Three beams tie the two halves of a tracked carrier together and hold up its load deck. Design the beam.

From the vehicle's centreline, its ends meet end plates at 387.5 mm on each side. The ground pushes up through the track centres at 530 mm. The payload is 2,950 N, spread over 738 mm of width. Assume that one beam may have to take all of it, doubled for a bump. Floor sheets lie directly on the beam, and their underside is 410 mm above the ground; nothing in the middle may hang lower than 350 mm. Gusset plates stand under the last 86 mm at each end.

It lives outdoors in mud and rain. The yearly number is 900.

Half the payload acts on average 184.5 mm from the centreline, while its support is at 530 mm. So the bending moment in the middle is 2 x 1,475 x (0.530 - 0.1845) = 1,020 N m.

A rectangular tube, 60 x 40 x 2 mm and laid flat, has a section modulus of about 5,000 mm³, which gives about 200 MPa. That is too near the yield of S235, so the tube is S355, which leaves a factor of 1.7. The higher grade doesn't help the welds against fatigue. What spares them is that three beams normally carry the deck: when they share the load evenly, a doubled bump gives only about 70 MPa. At 40 mm high its underside is 370 mm above the ground, 20 mm over the limit, and the 60 mm top gives the floor sheets a broad seat for their welds.

It is simply sawn to 775 mm and drilled in a jig. The end plates are welded on and close it, so two 8 mm holes in the lower wall vent it during welding and coating and drain it afterwards. They are 290 mm from the middle, 7.5 mm clear of the gussets.

CAD program (OpenSCAD, mm):

```openscad
// Cross member. Its origin is in the middle of the tube, on the vehicle's centreline and 390 above the ground; x runs along the tube.

$fn = 96;

SIDES = [-1, 1];
HALF_GAUGE = 530;
TUBE_R = 3;
FRAME_U = 137.5;
BEAM_W = 60;
BEAM_H = 40;
BEAM_WALL = 2;
PAD_T = 5;
PAD_X = HALF_GAUGE - FRAME_U - PAD_T;
DRAIN_X = 290;

module rounded_rectangle(w, h, radius) {
    offset(r = radius)
        square([w - 2 * radius, h - 2 * radius], center = true);
}

module box_section(w, h, wall, length) {
    linear_extrude(height = length, center = true)
        difference() {
            rounded_rectangle(w, h, TUBE_R);
            rounded_rectangle(w - 2 * wall, h - 2 * wall, TUBE_R - wall);
        }
}

difference() {
    rotate([90, 0, 90])
        box_section(BEAM_W, BEAM_H, BEAM_WALL, 2 * PAD_X);

    // vents and drains
    for (k = SIDES)
        translate([k * DRAIN_X, 0, -BEAM_H])
            cylinder(d = 8, h = BEAM_H);
}
```
